The drone's battery plugs down into a power socket, and we need the piece that carries this socket across two plastic posts in the rear body.

Datum: midway between the post centres, x across, y rearward. The posts are at (±74, 0), 11 mm across, with pilot holes for 2.9 mm tapping screws. The socket stands on top, held by two M3 screws from above at (±35, 0). Its two live studs, 12 mm across, hang 14 mm below its seat at (±12, −11) and must stay reachable from below for ring lugs. The posts' height will follow your piece.

Keep between y −25 and +20. The pack weighs 6.4 kg; its whole weight may press on the socket or hang from its latch, 63 N either way. The socket's contacts float by 1.4 mm. The bay is sealed but can get damp. 2,000 a year.

The socket needs a stiff seat with threads, over a 148 mm span. A flat plate does both, so I laser-cut it from 4 mm 5052 aluminium, then drill, tap and paint it.

One window, 44 × 15 mm, passes both studs. It leaves 1.5 mm beside them and 4 mm at the ends, and the lugs can be bolted on from below.

Paint alone isn't safe beside live studs: only that 1.5 mm and the paint would keep both poles off one piece of metal, and two lugs that turn or work loose against it would short the battery. So I line the painted plate with a 0.5 mm self-adhesive polypropylene sheet, as ordinary glue hardly holds on this plastic. It sticks to the underside between the posts, with tabs folded up and stuck to the window's four sides; 1 mm then remains beside the studs.

The window is also the weakest section: 16 mm of metal remains. Each socket screw carries 31.5 N, 39 mm from its post, so the moment is 1.2 N m and the stress 1,230 / 42.7 = 29 MPa. The middle moves by about 0.4 mm, well inside the contacts' float. A 2 mm plate would bend eight times as far and give an M3 screw only four turns of thread; this one gives eight.

The outline tapers from the middle to the two posts, with 4 mm corner radii.

CAD program (build123d, mm):

```python
"""Socket bridge. The brief's datum lies at x = 0, y = 224 here; z runs up from the plate's underside."""

import math
from build123d import *

CLEAR_3 = 3.3
SOCKET_Y = 213
SOCKET_SCREW_X = 35
BRIDGE_POST, BRIDGE_T = (74, 224), 4
Z = Vector(0, 0, 1)
CUT = Mode.SUBTRACT
SIDES = (1, -1)


def tan(degrees):
    return math.tan(math.radians(degrees))


def rect(x0, x1, y0, y1):
    return [(x0, y0), (x1, y0), (x1, y1), (x0, y1)]


def both(points):
    """An outline or a set of points with its mirror image across x = 0."""
    return [*points, *((-p[0], *p[1:]) for p in reversed(points) if p[0])]


def inset(points, by):
    """A polygon with each side moved inward."""
    turn = math.copysign(1, sum(a[0] * b[1] - a[1] * b[0] for a, b in zip(points, points[1:] + points[:1])))
    moved = []
    for before, p, after in zip(points[-1:] + points[:-1], points, points[1:] + points[:1]):
        m, n = (Z.cross(Vector(*b[:2]) - Vector(*a[:2])).normalized() * turn for a, b in ((before, p), (p, after)))
        q = Vector(*p[:2]) + (m + n) * (by / (1 + m.dot(n)))
        hollow = m.cross(n).Z * turn < 0
        moved.append((q.X, q.Y, *(max(r + (by if hollow else -by), 0.3) for r in p[2:])))
    return moved


def outline(points, z=0.0):
    """A closed wire through (x, y) corners; (x, y, r) is a corner with that radius."""
    runs, edges = [], []
    for before, p, after in zip(points[-1:] + points[:-1], points, points[1:] + points[:1]):
        corner = Vector(*p[:2], z)
        m, n = ((Vector(*q[:2], z) - corner).normalized() for q in (before, after))
        half, r = math.radians(m.get_angle(n)) / 2, p[2] if len(p) > 2 else 0
        runs.append((corner + m * (r / math.tan(half)), corner + (m + n).normalized() * (r / math.sin(half) - r) if r else None, corner + n * (r / math.tan(half))))
    for (a, middle, b), following in zip(runs, runs[1:] + runs[:1]):
        if middle is not None:
            edges.append(Edge.make_three_point_arc(a, middle, b))
        if (following[0] - b).length > 1e-6:
            edges.append(Edge.make_line(b, following[0]))
    return Wire(edges)


def radiused(points, r):
    return [(*p[:2], r) for p in points]


def prism(points, z0, z1, draft=0.0, on=Plane.XY):
    """A polygon drawn at z0 and extruded to z1, narrowing by the draft (widening, if that is negative)."""
    if not draft:
        return on * Solid.extrude(Face(outline(points, z0)), Z * (z1 - z0))
    return on * Solid.make_loft([outline(points, z0), outline(inset(points, abs(z1 - z0) * tan(draft)), z1)], ruled=True)


def rod(start, way, length, d, draft=0.0):
    """A round from start along way, narrowing by the draft."""
    plane = Plane(origin=start, z_dir=way)
    return Solid.make_cone(d / 2, d / 2 - length * tan(draft), length, plane) if draft else Solid.make_cylinder(d / 2, length, plane)


def moved(points, x, y):
    return [(p[0] + x, p[1] + y, *p[2:]) for p in points]


BRIDGE = radiused(both([(BRIDGE_POST[0] + 6, BRIDGE_POST[1] + 8), (BRIDGE_POST[0] + 6, BRIDGE_POST[1] - 8), (40, SOCKET_Y - 12)]), 4)
BRIDGE_WINDOW = moved(radiused(rect(-22, 22, -7.5, 7.5), 4), 0, SOCKET_Y)  # 0.5 polypropylene sheet, stuck on after painting, lines its sides and the plate's underside
SOCKET_SCREWS_AT = [(side * SOCKET_SCREW_X, BRIDGE_POST[1]) for side in SIDES]

with BuildPart() as bridge:
    add(prism(BRIDGE, 0, BRIDGE_T))
    add([prism(BRIDGE_WINDOW, 0, BRIDGE_T), *(rod((*p, 0), Z, BRIDGE_T, CLEAR_3) for p in both([BRIDGE_POST])), *(rod((*p, 0), Z, BRIDGE_T, 3) for p in SOCKET_SCREWS_AT)], mode=CUT)

result = bridge.part
```
